- The upright of a lift's fork. It hangs on two horizontal tubes of the carriage and carries a blade at its foot.
- Datum: the blade's top, on which it stands. The tubes are 20 mm in diameter, 143 and 380 mm above it.
- Along the tubes there is 80.5 mm of room, between a collar and a washer.
- The blade is 95 mm wide and reaches 570 mm forward from the upright's front face.
- One fork normally carries 780 N, 300 mm ahead of that face. A badly placed load can put all 1,560 N on one fork.
- The fork must slide off by hand, and also go on upside down.
- Dry, dusty buildings; 2,000 a year.

The blade's load bends the upright from its foot to the lower tube. I use 40 × 80 × 3 mm rectangular tube in S355, with the 80 mm side across. That fills the room between collar and washer with 0.5 mm of play, and spreads the two bearing walls so that the fork hardly wags sideways.

The load is 320 mm from the tube's middle. With everything on one fork, the stress is 1,560 × 320 / 8,700 = 57 MPa at the lower hole, the weakest section, and half that in normal use.

Two 20.5 mm holes go through both side walls, 143 and 380 mm up. The 0.5 mm of clearance lets the fork slide off by hand. Both holes are the same size and on the centre line, so the fork also fits upside down. The tube ends 24 mm above the upper hole, at 404 mm.

It is sawn, drilled in a jig, welded to the blade and powder coated.

CAD program (OpenSCAD, mm):

```openscad
/*
Fork upright.
*/

$fn = 96;

WALL = 3;
FORK_Z = 75;
FORK_W = 80;
UPRIGHT_T = 40;
UPRIGHT_L = 404;
FORK_TUBES = [218, 455];
FORK_TUBE_HOLE = 20.5;

eps = 0.01;

module rounded_rect(w, h, r) {
    offset(r = r)
        square([w - 2 * r, h - 2 * r], center = true);
}

// Rectangular stock tube, standing on the XY plane.
module box_tube(w, h, length, wall = WALL) {
    difference() {
        linear_extrude(length)
            rounded_rect(w, h, 1.5 * wall);
        translate([0, 0, -eps])
            linear_extrude(length + 2 * eps)
                rounded_rect(w - 2 * wall, h - 2 * wall, 0.5 * wall);
    }
}

// Cutter for holes along y, at [x, z].
module side_holes(centres, d) {
    for (c = centres)
        translate([c[0], 0, c[1]])
            rotate([90, 0, 0])
                cylinder(d = d, h = 2 * FORK_W, center = true);
}

module upright() {
    difference() {
        box_tube(UPRIGHT_T, FORK_W, UPRIGHT_L);
        side_holes([for (z = FORK_TUBES) [0, z - FORK_Z]], FORK_TUBE_HOLE);
    }
}

upright();
```
